This is the first gear of a quiet reduction drive in a toy robot. It sits on a 2 mm motor shaft whose last 4 mm have a flat 0.7 mm from the axis. Taking the start of that flat as zero, the mating wheel's face runs from 0.4 to 2.4 mm, and a fixed stop stands at 4.5 mm. The wheel has 30 teeth of module 0.6 at a 20° pressure angle, with a profile shift of -0.45, on a centre distance of 11.7 mm; the stage must reduce by 3.33. Speed is up to 17,000 rpm and torque up to 1.7 N mm, in a closed, greased case. The yearly quantity is 20,000.

A ratio of 3.33 against 30 teeth means 9 teeth. At 20° a standard 9-tooth gear would be badly undercut at the root. A profile shift of +0.45 nearly removes that. It also balances the wheel's -0.45, so the standard centre distance of 11.7 mm holds.

Acetal suits it: it runs quietly with little grease, and moulds small teeth accurately. Tooth force is only 1.7 / 2.7 = 0.6 N.

The bore copies the shaft's D shape 0.04 mm undersize, for a press fit, and the flat carries the torque. About 1.2 mm of material remains between bore and tooth root. The pinion is 4 mm long, twice the mating face, to grip the whole flat. It ends 0.5 mm short of the stop, which keeps it from working off. The plain free end takes the mould's gate, clear of the teeth.

The model, in CadQuery:

```python
"""Motor pinion."""

from math import acos, cos, degrees, pi, radians, sin, sqrt, tan
import cadquery as cq

MODULE, SHIFT, BACKLASH, PRESSURE = 0.6, 0.45, 0.12, 20
MOTOR_TEETH = 9
MOTOR_PINION_L = 4
MOTOR_SHAFT_D = 2
MOTOR_FLAT = 0.7


def polar(r, angle):
    return r * cos(radians(angle)), r * sin(radians(angle))


def gear_face(teeth, shift):
    """Involute teeth, one on +x. Pinions are shifted out; the wheels carry the backlash."""
    small, angle = teeth < 17, radians(PRESSURE)
    r = MODULE * teeth / 2
    base, root, tip = r * cos(angle), r + MODULE * (shift - 1.25), r + MODULE * (shift + (0.85 if small else 1))
    thick = MODULE * (pi / 2 + 2 * shift * tan(angle)) - (0 if small else BACKLASH)
    involute = lambda a: tan(a) - a
    half = lambda at: degrees(thick / 2 / r + involute(angle) - involute(acos(min(base / at, 1))))
    radii = [root, *(max(base, root) + (tip - max(base, root)) * k / 4 for k in range(1, 5))]
    face = cq.Workplane("XY").moveTo(*polar(root, -half(root)))
    for k in range(teeth):
        at = 360 * k / teeth
        if k > 0:
            face = face.lineTo(*polar(root, at - half(root)))
        face = (
            face.spline([polar(q, at - half(q)) for q in radii[1:]], includeCurrent=True)
            .lineTo(*polar(tip, at + half(tip)))
            .spline([polar(q, at + half(q)) for q in radii[-2::-1]], includeCurrent=True)
        )
    return face.close()


def flatted(d, flat, play=0):
    """The section of a shaft with one flat, that far from its axis."""
    r, y = (d + play) / 2, -flat - play / 2
    x = sqrt(r**2 - y**2)
    return cq.Workplane("XY").moveTo(-x, y).lineTo(x, y).threePointArc((0, r), (-x, y)).close()


pinion = (
    gear_face(MOTOR_TEETH, SHIFT)
    .extrude(MOTOR_PINION_L)
    .cut(flatted(MOTOR_SHAFT_D, MOTOR_FLAT, -0.04).extrude(MOTOR_PINION_L))
)

result = pinion
```
